Inside the wheeled carriage of a cleaning robot, a 42 mm gear motor drives an axle through a short coupling, and this part holds the motor in line with that axle. Take the motor's axis as datum. The carriage's floor lies 23 mm below it and offers two countersunk holes for M4 screws from beneath, 33.5 mm to each side, and two 4 mm dowels, 23.5 mm to each side, standing 6 mm proud. The motor has a 25 mm pilot and four M4 threads on a 35 mm circle. It gives 5 N m, 10 at peak. The space is closed and dry, and 300 are made a year.

Alignment decides this part, so the pilot's bore, the dowel holes and the foot are machined, and the outline can come off the laser. It is a plain 6061 plate, 81 × 50 × 8 mm, standing on its milled foot.

The 25 mm bore is H7 with a lead-in, 23 mm above the foot, and four 4.5 mm holes take the motor's screws. In the foot, one dowel has a round 4 mm hole, which places the plate. The other has a slot 5 mm long, which only keeps it square. Two round holes would bind whenever the dowels' spacing was slightly off.

Two M4 threads, 11 mm deep, take the floor's screws. At 10 N m one of them and the foot's far edge see about 10 / 0.074 = 135 N. The 8 mm thickness leaves 2 mm of metal on each side of those 4 mm holes. The plate is anodised with bore and dowel holes masked, to keep their size.

The part in CadQuery (millimetres):

```python
"""Carriage bulkhead. x runs along the foot, y up, z through the plate from the motor's face.
The motor's axis stands at x = -47.5, y = 45, and the foot at y = 22. The tables also hold sizes of the robot's other plates."""

import cadquery as cq

CLEAR = {3: 3.4, 4: 4.5, 5: 5.5, 8: 9}  # clearance holes for metric screws
LEAD_IN = 0.5
WHEEL_D = 90
AXLE_X, AXLE_Z = 47.5, WHEEL_D / 2
WALL = 8
FLOOR_T = 6
FLOOR_Z = 16
DECK = FLOOR_Z + FLOOR_T
DOWEL_D = 4
DOWEL_HOLE = 8
DOWEL_SLOT = 1  # a plate's left dowel places it; the right one stands in a slot so much longer than wide, and only keeps it square
MOTOR_PLATE = (81, 50)  # the carriage's bulkhead
EDGE_TAP = {3: 9, 4: 11, 5: 14}
TRAVEL_MOTOR = (42, 55, 42, 65, 25, 35, 25, 4)
FOOT_SCREWS, FOOT_DOWELS = (-81, -14), (-71, -24)

width, height = MOTOR_PLATE
bore, bolt_pcd = TRAVEL_MOTOR[4], TRAVEL_MOTOR[5]

result = (
    cq.Workplane("XY", origin=(-AXLE_X, DECK, 0))
    .box(width, height, WALL, centered=(True, False, False))
    # the motor's bore, with a lead-in, and its bolts
    .faces("<Z")
    .workplane(origin=(-AXLE_X, AXLE_Z, 0))
    .cskHole(bore, bore + 2 * LEAD_IN, 90)
    .polarArray(bolt_pcd / 2, 45, 360, 4)
    .hole(CLEAR[4])
    # screws and dowels in the foot
    .copyWorkplane(cq.Workplane("XZ", origin=(0, DECK, WALL / 2)))
    .pushPoints([(x, 0) for x in FOOT_SCREWS])
    .hole(4, EDGE_TAP[4])
    .pushPoints([(FOOT_DOWELS[0], 0)])
    .hole(DOWEL_D, DOWEL_HOLE)
    .pushPoints([(FOOT_DOWELS[1], 0)])
    .slot2D(DOWEL_SLOT + DOWEL_D, DOWEL_D)
    .cutBlind(-DOWEL_HOLE)
)
```
